The logger on a hand exoskeleton holds two coin cells that are changed weekly, in homes with small children. Its cover must not come off without a tool. Datum: the case's centre, z = 0 on the mounting face.

- Base: 32 x 48 mm, 5 mm corners, top at z = 1.8. Lips on it have outer faces at x = ±14.8 and y = ±22.8.
- M2 threads at (10.3, 18.3) and (-10.3, -18.3), from z = 2 to 5, under a board whose top is at z = 6.
- Tallest part: the cell holder, to z = 14.2.
- USB socket at the -y end, x = 0, 7.5 mm wide, top at z = 8.45.
- Socket for the sensor's plug on the +x side, y = 9, 8.25 mm wide, top at z = 10.25.
- Slide switch on the -x side, y = 7.5. It needs 9 mm of width, up to z = 11.4.
- Lamp at (-4, 13), visible from outside.
- Must bear a 50 N pull on its sides. 20 a year.

Snap hooks would open for a child's fingers as they do for an adult's, so two M2 socket screws hold the cover. At this number it is printed in nylon powder, as a plain box with 1 mm walls and a top at z = 16. That leaves 0.8 mm over the cell holder.

Clamping by the rim would bend the thin top, so each screw has a pillar that stands on the board at z = 6 and takes the clamping force straight down. The screw's head seats at z = 12, in a 4.4 mm recess. An M2 x 10 then reaches z = 2 and uses the whole thread, and its head lies 2 mm below the surface.

The inside clears the base's lips by 0.2 mm. The openings for socket, plug and switch are notches from the lower edge, so the cover lifts straight off over all three. The lamp shows through a 2.5 mm hole. The top's outer edges are rounded by 1.2 mm, as the case is worn near clothing.

CAD program (CadQuery, mm):

```python
"""Logger cover. Keeps the coin cells from children: it comes off only with a hex key, for their weekly change. Its two screws draw a pillar each onto the board.

It has a hole for the lamp, and notches for the USB socket, the encoder's plug and the switch's slider, which stands 2 mm proud."""

import cadquery as cq

CLEAR = {2: 2.4}
CASE_W = 32
CASE_L = 48
CASE_H = 16
CASE_R = 5
CASE_WALL = 1
BASE_T = 1.8
COVER_SEAT_Z = 12
COVER_RECESS_D = 4.4
BOARD_Z = 5
BOARD_T = 1
BOARD_L = 45
CORNER = (10.3, 18.3)
COVER_SCREWS = [CORNER, (-CORNER[0], -CORNER[1])]
SOCKET_AT = (12, 9)
SOCKET = (4.05, 8.25, 4.25)
SWITCH_Y, SWITCH_NOTCH, LAMP_AT = 7.5, (9, 5.4), (-4, 13)
USB = (7.5, 5, 2.45)
USB_PROUD = 0.7
BASE = (True, True, False)
USB_AT = (0, USB[1] / 2 - BOARD_L / 2 - USB_PROUD)
BOARD_TOP = BOARD_Z + BOARD_T

cavity = (
    cq.Workplane("XY", origin=(0, 0, BASE_T))
    .box(CASE_W - 2 * CASE_WALL, CASE_L - 2 * CASE_WALL, CASE_H - BASE_T - CASE_WALL, centered=BASE)
    .edges("|Z")
    .fillet(CASE_R - CASE_WALL)
)
cover = (
    cq.Workplane("XY", origin=(0, 0, BASE_T))
    .box(CASE_W, CASE_L, CASE_H - BASE_T, centered=BASE)
    .edges("|Z")
    .fillet(CASE_R)
    .faces(">Z")
    .edges()
    .fillet(1.2)
    .cut(cavity)
)

for across, foot in ((CLEAR[2], BOARD_TOP), (COVER_RECESS_D, COVER_SEAT_Z - CASE_WALL)):
    cover = cover.union(
        cq.Workplane("XY", origin=(0, 0, foot))
        .pushPoints(COVER_SCREWS)
        .circle(across / 2 + CASE_WALL)
        .extrude(CASE_H - foot)
    )
cover = (
    cover.faces(">Z")
    .workplane(origin=(0, 0, CASE_H))
    .pushPoints(COVER_SCREWS)
    .cboreHole(CLEAR[2], COVER_RECESS_D, CASE_H - COVER_SEAT_Z)
)

usb_notch = (
    cq.Workplane("XY")
    .box(USB[0] + 0.8, 2 * CASE_WALL + 0.2, BOARD_TOP + USB[2] + 0.4, centered=BASE)
    .translate((USB_AT[0], -CASE_L / 2, 0))
)
socket_notch = (
    cq.Workplane("XY")
    .box(2 * CASE_WALL + 0.2, SOCKET[1] + 0.6, BOARD_TOP + SOCKET[2] + 0.3, centered=BASE)
    .translate((CASE_W / 2, SOCKET_AT[1], 0))
)
switch_notch = (
    cq.Workplane("XY")
    .box(2 * CASE_WALL + 0.2, SWITCH_NOTCH[0], BOARD_TOP + SWITCH_NOTCH[1], centered=BASE)
    .translate((-CASE_W / 2, SWITCH_Y, 0))
)
lamp_hole = cq.Workplane("XY").center(*LAMP_AT).circle(1.25).extrude(CASE_H + 1)

result = cover.cut(usb_notch).cut(socket_notch).cut(switch_notch).cut(lamp_hole)
```
